Forty times a year we need a cover for a drone's parachute canister that keeps the canopy in and flies off when a gas-driven piston pushes the canopy out. Taking the canister's top face as datum, the rim is 96 mm outside and the bore 90.4 mm to a depth of 10 mm; three M2 nylon screws, meant to shear, come in radially 5 mm down at 0°, 120° and 240°. The packed canopy fills a 79 mm circle up to the top, and two 3 mm cords come up 40.5 mm from the axis at 90° and 270° and must get out over the rim; wind and showers are normal.

The lid must sit firmly and yet leave without jamming. A 2 mm disc, 95 mm across, rests on the rim, and a skirt 10 mm deep centres it with 0.4 mm of play all round.

The skirt is 4 mm thick because the M2 threaded inserts are 4 mm long, and it still clears the canopy by 1.3 mm. With the screws halfway down it, the nylon shears between tube and insert.

Two notches, 5 mm wide and open outward, start 39 mm from the axis and let the cords out without pinching. They lie 30° from the nearest screws, so no insert is weakened. They also let some rain in, which I accept so that the cords stay free.

PA12 printed from powder takes heat-set inserts well and needs no tool.

CAD program (build123d, mm):

```python
"""Canister lid."""

import math
from build123d import *

CAN_D = 92
CAN_MOUTH_D = 90.4
CAN_BAND_D = 96
CAN_PIN_DOWN = 5
BELOW = (Align.CENTER, Align.CENTER, Align.MAX)


def polar(r, angle):
    return r * math.cos(math.radians(angle)), r * math.sin(math.radians(angle))


def facing(point, way):
    """The place at a point whose +z looks that way."""
    return Plane(origin=point, z_dir=way).location


def outline(corners):
    """A polygon through corners (x, y, radius)."""
    with BuildSketch() as sketch:
        with BuildLine():
            Polyline([c[:2] for c in corners], close=True)
        make_face()
        for x, y, r in corners:
            if r:
                fillet(sketch.vertices().sort_by_distance((x, y, 0))[0], r)
    face = sketch.sketch.face()
    return face if face.normal_at().Z > 0 else -face


def drill(places, d, depth):
    """Holes into the open part, each against its place's +z."""
    with Locations(*places):
        Cylinder(d / 2, depth, align=BELOW, mode=Mode.SUBTRACT)


def lathe(profile):
    """Adds a body of revolution about z to the open part, from corners (r, z)."""
    revolve(Plane.XZ * outline([(r, z, 0) for r, z in profile]), Axis.Z)


CAN_PINS = (0, 120, 240)
LID_SKIRT = 10
LID_R, LID_NOTCH = CAN_MOUTH_D / 2 - 0.4, (39, 5)  # the bridle's two legs leave by notches
INSERT_HOLE, INSERT_L = {2: 3, 3: 4}, 4  # heat-set inserts


def round_can(angles, r, z):
    """Places round the canister that look outward."""
    return [facing((*polar(r, a), z), (*polar(1, a), 0)) for a in angles]


r, rim, (notch_r, notch_w) = LID_R, CAN_BAND_D / 2 - 0.5, LID_NOTCH
with BuildPart() as part:
    lathe([(0, 2), (rim - 0.5, 2), (rim, 1.5), (rim, 0), (r, 0), (r, 0.6 - LID_SKIRT), (r - 0.6, -LID_SKIRT), (r - INSERT_L, -LID_SKIRT), (r - INSERT_L, 0), (0, 0)])
    drill(round_can(CAN_PINS, CAN_D / 2, -CAN_PIN_DOWN), INSERT_HOLE[2], 7)
    with BuildSketch():
        with Locations((0, -notch_r - 10), (0, notch_r + 10)):
            SlotOverall(20, notch_w, rotation=90)
    extrude(amount=LID_SKIRT, both=True, mode=Mode.SUBTRACT)

result = part.part
```
